We need a mast that lifts a router and a satellite aerial, about 1.1 kg with their plates, clear of a steel cabinet on a road robot. It stands on the robot's steel deck, and its top must be 1,579 mm above that deck, where a 60 x 100 mm steel plate is welded on. A steel bar welded to its left face, 295 to 355 mm up, ties it to the frame. On its rear face, 1,521 mm up, a knob screws into an M5 rivet nut that needs a 7 mm hole. Crews will grab it: allow for 200 N sideways at the top. It lives outdoors; 30 a year.

The hand pull decides the section, not the aerials. Above the tie bar the mast is free for 1,579 − 355 = 1,224 mm, so 200 N gives 245 N m at the bar. A 40 x 40 x 2.5 mm square tube has a section modulus of 4,110 mm³, which makes 60 MPa, comfortable for S235.

Square tube also gives flat faces for the tie bar and the rivet nut, and it welds to the steel deck and top plate without any fitting. Making it is one saw cut to 1,579 mm, square at both ends, and one drilled hole. Bare S235 would rust outdoors, so the mast is powder coated together with the deck and frame once it is welded in, and the rivet nut is set after that.

That 7 mm hole goes through the rear wall only. It sits 58 mm below the top, where the pull has hardly any lever, so it doesn't weaken the mast where it matters.

The part in build123d (millimetres):

```python
"""Aerial mast."""

import math
from functools import cache
from build123d import *

X = Vector(1, 0, 0)
Y = Vector(0, 1, 0)
Z = Vector(0, 0, 1)
CUT = Mode.SUBTRACT
RIVET_NUT = {5: (7, 12), 6: (9, 15)}
DECK_Z = 225
TUBE, TUBE_WALL = 40, 2.5
SLEEVE_HOLE = 13.1
PANEL_SCREW_Z = (300, 990)
MAST_TOP = 1804
MAST_KNOB_Z = 1746


def outline(points, plane=Plane.XY):
    """A sketch through corners (x, y); a third number rounds a corner, or chamfers it if negative."""
    corners = []
    for before, here, after in zip(points[-1:] + points[:-1], points, points[1:] + points[:1]):
        p, size = Vector(here[:2]), here[2] if len(here) > 2 else 0
        u, v = (Vector(before[:2]) - p).normalized(), (Vector(after[:2]) - p).normalized()
        if size > 0:
            half = math.radians(u.get_angle(v)) / 2
            run = size / math.tan(half)
            corners.append([p + u * run, p + (u + v).normalized() * size * (1 / math.sin(half) - 1), p + v * run])
        else:
            corners.append([p - u * size, p - v * size] if size else [p])
    with BuildSketch(plane) as sketch:
        with BuildLine():
            for corner, following in zip(corners, corners[1:] + corners[:1]):
                if len(corner) > 1:
                    (ThreePointArc if len(corner) == 3 else Line)(*corner)
                if (following[0] - corner[-1]).length > 1e-6:
                    Line(corner[-1], following[0])
        make_face()
    return sketch.sketch


def prism(points, way, start, end, mode=Mode.ADD):
    """Extrudes corners along X (given as y, z), Y (x, z) or Z (x, y)."""
    plane = Plane.YZ.offset(start) if way == X else Plane.XZ.offset(-start) if way == Y else Plane.XY.offset(start)
    extrude(outline(points, plane), end - start, dir=way, mode=mode)


def block(xs, ys, zs, r=0, way=Z, mode=Mode.ADD):
    """A block between limits, or centred where one size is given; its edges along way are rounded."""
    spans = [s if isinstance(s, tuple) else (-s / 2, s / 2) for s in (xs, ys, zs)]
    along = spans.pop([X, Y, Z].index(way))
    (a, b), (c, d) = spans
    prism([(a, c, r), (b, c, r), (b, d, r), (a, d, r)], way, *along, mode)


def facing(points, way):
    return [Plane(Vector(p), z_dir=way).location for p in points]


@cache
def stepped(*corners):
    """The body of a hole with a countersink or a step."""
    return Solid.revolve(Face(Wire.make_polygon([(r, 0, z) for r, z in corners])), 360, Axis.Z).rotate(Axis.Z, 37)


def holes(places, d, depth, sink=0):
    """Holes into the faces that the places stand on, countersunk to the diameter sink."""
    with Locations(*places):
        if sink:
            add(stepped((0, 0), (sink / 2, 0), (d / 2, (d - sink) / 2), (d / 2, -depth), (0, -depth)), mode=CUT)
        else:
            Cylinder(d / 2, depth, align=(Align.CENTER, Align.CENTER, Align.MAX), mode=CUT)


def square_tube(size, wall, way, span):
    for across, r, mode in ((size, 2 * wall, Mode.ADD), (size - 2 * wall, wall, CUT)):
        block(*[span if way == w else across for w in (X, Y, Z)], r, way, mode)


def make_post(top, across_x=(), across_y=(), panel=False):
    """A square tube that stands on the deck at z = 0; top and the holes' heights are given from the road, DECK_Z below the deck. The mast uses none of the optional holes"""
    with BuildPart() as post:
        square_tube(TUBE, TUBE_WALL, Z, (0, top - DECK_Z))
        for heights, way in ((across_x, X), (across_y, Y)):
            if heights:
                holes(facing([way * TUBE / 2 + Z * (z - DECK_Z) for z in heights], way), SLEEVE_HOLE, TUBE)
        if panel:
            holes(facing([(TUBE / 2, 0, z - DECK_Z) for z in PANEL_SCREW_Z], X), RIVET_NUT[5][0], TUBE_WALL)
    return post.part


with BuildPart() as mast:
    add(make_post(MAST_TOP))
    holes(facing([(-TUBE / 2, 0, MAST_KNOB_Z - DECK_Z)], -X), RIVET_NUT[5][0], TUBE_WALL)

result = mast.part
```
